In a small robot joint, greased gears sit some 16 mm from an optical encoder, and oil creeping along the central tube would blind it. A seal is needed on that tube.

- The tube is steel, 5.4 mm outside.
- Around it turns a shaft with a 7.2 mm bore. A step and a gear's end leave a pocket 1.5 mm long in it.
- The shaft runs at up to 2400 rpm, the tube at up to 150.
- The motor gives only 0.175 N·m, so drag must be slight.
- There is no pressure, only creeping oil. The shaft may stand 0.02 mm off centre.
- 12,000 a year.

With no pressure to hold, the seal only has to catch and soak up a film of oil. A rubber lip or O-ring would hold the film back too, though without soaking it up, but its grip would drag on a small motor. Wool felt holds the oil and rubs lightly. The surface speed is low: π × 0.0054 × 2250 / 60 = 0.64 m/s.

The ring fills the pocket, 7.2 mm outside and 1.5 mm thick, and turns with the shaft. Its hole is 5.2 mm, so the felt presses on the tube by 0.1 mm all round. That is more than the shaft's 0.02 mm of runout, so runout alone does not break the contact; 0.08 mm is left for the cut's error and for wear. The ring's wall is 1 mm, and it is cut from sheet with a ground punch that has both round edges in one piece. A steel-rule die is too coarse: it errs by some 0.25 mm, more than the whole squeeze, and its rule does not bend true to circles this small. It needs no glue, since the gear's end shuts it in.

The model, in CadQuery:

```python
"""Small seal. Shut in between the sun's end and a step in the rotor shaft, it wipes the wire tube and keeps the gears' oil from the encoders."""

import cadquery as cq

SEAL_T, SEAL_SQUEEZE = 1.5, 0.1  # of the felt ring on the wire tube

hub = 7.2
tube = 5.4


def make_ring(bore, outside, z0, z1):
    return cq.Workplane("XY", origin=(0, 0, z0)).circle(outside / 2).circle(bore / 2).extrude(z1 - z0)


result = make_ring(tube - 2 * SEAL_SQUEEZE, hub, 0, SEAL_T)
```
